The middle length of a survey aircraft's wing needs its upper surface closed. Datum: x from mid-span, y aft from the leading edge; mm.

- Span x ±730, back to y 274. Outer contour from y 2.8, where it climbs at 30°: arcs R80/18°, R250/10°, R900/5°, R900/7.2°, with a 1 mm straight before each and a straight to the end.
- Bonds to a leading-edge strip (to y 12), a spar cap at y 66, stringers at y 108, 148, 184 and 228, a rear web at y 268 to 274, and ribs up to 105 apart, all cut to suit its inside.
- At both ±x: pass M5 bolt heads and 10 mm washers (28; 80 and 192), M4 screws (710; 140 and 195), a tail cable (699; 123) and a solar lead (180; 123).
- Solar film is bonded on top.
- Air load 270 Pa at 4 g, plus wing torsion.
- 50 a year.

The skin has to carry torsion, follow a single curve and stay light. I use 0.6 mm plywood with its grain on the diagonal, where the tension and compression from twisting act. The contour never bends in two directions, so the sheet is laser cut flat with all its holes and then hot bent. The tightest radius is 80 mm; the sharper nose is left to the leading-edge strip, which the skin overlaps.

The widest unsupported strip is 47 mm, between the leading-edge strip and the spar cap. At 270 Pa it bends with 0.07 N mm per mm of width, about 1 MPa, so thickness is not set by air pressure.

Holes are 11 mm over the wing bolts, so that heads and washers drop through, 4.5 mm for the M4 screws, 9 mm for the tail cable and 6 mm for the solar lead. One piece covers the whole length, so there is no joint over the pod.

The model, in OpenSCAD:

```openscad
// Centre upper skin.

$fn = 96;

CHORD = 330;
CENTRE_HALF = 730;
SKIN = 0.6;
UPPER_ARCS = [[5.6, 60], [80, 18], [250, 10], [900, 5], [900, 7.2]];  // radius and angle, from the leading edge aft
LOWER_ARCS = [[5.6, 78], [90, 12]];
LAND = 1;  // straight between two arcs
HINGE_Y = 274;  // skins end, ailerons and trailing edges begin
DUCT_Y = 123;
WING_BOLT_X = 28;
WING_BOLT_Y = [80, 192];
FITTING_SCREW_Y = [140, 195];
BOOM_X = 710;
CENTRE_SOLAR = [150, 520];  // start and length
SOLAR_LEAD_D = 6;
SOLAR_LEAD_IN = 30;  // hole under the inboard end of each sheet
ARC_STEPS = 24;  // facets along each arc of the section

NOSE_Z = LOWER_ARCS[0][0] * sin(LOWER_ARCS[0][1]) + LAND * sin(LOWER_ARCS[1][1]) + LOWER_ARCS[1][0] * (1 - cos(LOWER_ARCS[1][1]));

BOOM_LEAD_X = BOOM_X - 11;
CENTRE_UPPER_HOLES = [  // x, y, diameter
    for (y = WING_BOLT_Y) [WING_BOLT_X, y, 11],
    for (y = FITTING_SCREW_Y) [BOOM_X, y, 4.5],
    [BOOM_LEAD_X, DUCT_Y, 9],
    [CENTRE_SOLAR[0] + SOLAR_LEAD_IN, DUCT_Y, SOLAR_LEAD_D]
];

// The upper surface in (y, z); arcs and straights take turns.
function inward(heading) = [sin(heading), -cos(heading)];
function heading(k) = k == 0 ? 90 : heading(k - 1) - UPPER_ARCS[k - 1][1];
function arc_start(k) = k == 0 ? [0, NOSE_Z]
    : arc_end(k - 1) + LAND * [cos(heading(k)), sin(heading(k))];
function arc_centre(k) = arc_start(k) + UPPER_ARCS[k][0] * inward(heading(k));
function arc_end(k) = arc_centre(k) - UPPER_ARCS[k][0] * inward(heading(k + 1));

function arc_points(k, depth) =
    let (c = arc_centre(k), r = UPPER_ARCS[k][0] - depth, h = heading(k), angle = UPPER_ARCS[k][1])
    [for (i = [0 : ARC_STEPS]) c - r * inward(h - angle * i / ARC_STEPS)];

function hinge_point(depth) =
    let (n = len(UPPER_ARCS), p = arc_end(n - 1), h = heading(n))
    [HINGE_Y, p[1] + (HINGE_Y - p[0]) * tan(h)] + depth * inward(h);

// The contour from the end of the nose radius aft, a depth inside the surface.
function surface_line(depth) = [
    arc_end(0) + depth * inward(heading(1)),
    for (k = [1 : len(UPPER_ARCS) - 1]) each arc_points(k, depth),
    hinge_point(depth)
];

// The section of a layer between two depths, behind the nose radius.
module layer(outer, inner) {
    a = surface_line(outer);
    b = surface_line(inner);
    polygon(concat(a, [for (i = [len(b) - 1 : -1 : 0]) b[i]]));
}

// A section in (y, z), run along X.
module spanned(start, length) {
    translate([start, 0, 0])
        rotate([90, 0, 90])
            linear_extrude(height = length)
                children();
}

difference() {
    spanned(-CENTRE_HALF, 2 * CENTRE_HALF)
        layer(0, SKIN);
    for (s = [1, -1], hole = CENTRE_UPPER_HOLES)
        translate([s * hole[0], hole[1], 0])
            cylinder(d = hole[2], h = CHORD, center = true);
}
```
